Between a coil spring and the sliding block that it lifts, a towing robot needs a guided pusher that also keeps the spring captive when the block is taken away. Heights are in mm above the floor: the block's underside moves between 168 and 127; below it stands a fixed post, 25 mm in diameter up to 62 and 14.8 mm from there to its top at 119, where an 18 by 1.6 mm washer lies under an M6 bolt head 4 mm high. The spring round the post is 32 mm across in 3.2 mm wire, or 30 mm in 2 mm wire, and pushes with up to 255 N; the washer must catch the pusher 2 mm above its highest working place, against 163 N. It runs dry, some tens of strokes a day, and 300 are needed a year.

A dry slide on a metal post suits acetal, turned from bar and bored in steps.

The stem is 25 mm in diameter, which fits inside both springs: their bores are 25.6 and 26 mm. A head of 34 mm, 4 mm thick, covers the spring's end and bears on the block.

The bore does two jobs. At the bottom, a land 12 mm long and 15 mm in diameter slides on the 14.8 mm post. Above it the bore opens to 20 mm, so that the 18 mm washer and the bolt head fit inside. The land's upper face lies 51 mm below the head's top, at 117 when the block is highest, so the washer at 119 stops it 2 mm further up. There 163 N on the ring between 15 and 18 mm, 78 mm², makes 2.1 N/mm².

At 63 mm overall, the foot comes down to 64 at the bottom of the stroke, 2 mm above the post's shoulder.

The model, in FreeCAD:

```python
"""Thrust plunger. z = 0 is the top of its head, which bears on the block and so moves between 168 and 127 mm above the floor."""

import math
import FreeCAD as App
import Part
from FreeCAD import Vector

THRUST_GUIDE = 25
THRUST_SEAT = 34
THRUST_STEM = 14.8
PLUNGER_L, PLUNGER_HEAD, PLUNGER_LAND, PLUNGER_BORE = 63, 4, 12, 20
PLUNGER_OUT = [(THRUST_GUIDE, -PLUNGER_L, 1), (THRUST_GUIDE, -PLUNGER_HEAD), (THRUST_SEAT, -PLUNGER_HEAD), (THRUST_SEAT, 0, 0.5)]
PLUNGER_IN = [(THRUST_STEM + 0.2, -PLUNGER_L, 0.5), (THRUST_STEM + 0.2, PLUNGER_LAND - PLUNGER_L), (PLUNGER_BORE, PLUNGER_LAND - PLUNGER_L), (PLUNGER_BORE, 0, 0.5)]


def chamfered(line):
    """A turned outline as plain (diameter, z) points; its end points are inner or outer edges of the end faces."""
    points = []
    for k, (d, z, *size) in enumerate(line):
        if not size:
            points.append((d, z))
            continue
        for other in (line[k - 1], line[(k + 1) % len(line)]):
            points.append((d + math.copysign(2 * size[0], other[0] - d), z) if other[1] == z else (d, z + math.copysign(size[0], other[1] - z)))
    return points


def half_section(outside, inside):
    points = [Vector(d / 2, 0, z) for d, z in chamfered([*outside, *inside[::-1]])]
    return Part.Face(Part.makePolygon(points + points[:1]))


piece = half_section(PLUNGER_OUT, PLUNGER_IN).revolve(Vector(0, 0, 0), Vector(0, 0, 1), 360)

result = piece
Part.show(result)
```
